- What a spray drone stands on: one at each leg, round the skid tube. On landing the legs spread and the skid must slide about 110 mm outward over the ground.
- Datum: the skid's axis. Skid tube: 20.64 diameter. Leg foot: a flat disc of 38.1 diameter, with three M3 threads on a 15 radius at 90, 210 and 330°. A metal collar, also 38.1, sits on the leg's far side.
- Foot and collar must stay off hard ground.
- Load: 320 N standing, up to 760 N as the leg begins to slide.
- Above a friction of 0.5 the leg locks; about 0.25 is wanted.
- Gravel, turf, wet chemicals. 240 a year.

Low friction decides the material. UHMW-PE slides easily on hard ground, takes wet chemicals and wears without tearing. Plain HDPE slides too, but gravel wears it away several times faster. The 0.25 still has to be measured on real tracks.

The shoe is a plain ring of 42 diameter. It stands 1.95 mm proud of the 38.1 foot and collar all round, and that is the wear allowance before metal touches. Being round, it has no edge to dig in as the leg tilts.

The 21 bore slips over the skid with 0.18 clearance on each side. The ring is 10 thick. Three 3.4 holes match the foot's threads and leave 4.3 mm of plastic outside them, so a worn shoe still covers its screws.

It is turned from bar and drilled in a jig. At 240 a year a mould for so simple a ring isn't worth making. The edges are broken by 0.5.

The model, in CadQuery:

```python
"""Skid shoe."""

import cadquery as cq

SOCKET_D = 21  # slips over the skid tube with 0.18 of clearance on each side
LEAD_IN = 0.5
CLEAR = {2: 2.4, 3: 3.4, 4: 4.5, 5: 5.5, 6: 6.6}
FOOT_T = 10
FOOT_BOLT_R = 15
FOOT_BOLT_ANGLES = (30, 150, 270)
SHOE_D = 42  # the shoe stands proud of foot and collar and is slippery, so that the skid slides outward as the legs spread

result = (
    cq.Workplane("XY")
    .circle(SHOE_D / 2)
    .circle(SOCKET_D / 2)
    .extrude(FOOT_T)
    .faces("|Z")
    .edges()
    .chamfer(LEAD_IN)
    .faces(">Z")
    .workplane(origin=(0, 0, 0))
    .polarArray(FOOT_BOLT_R, FOOT_BOLT_ANGLES[0] + 60, 360, len(FOOT_BOLT_ANGLES))
    .hole(CLEAR[3])
)
```
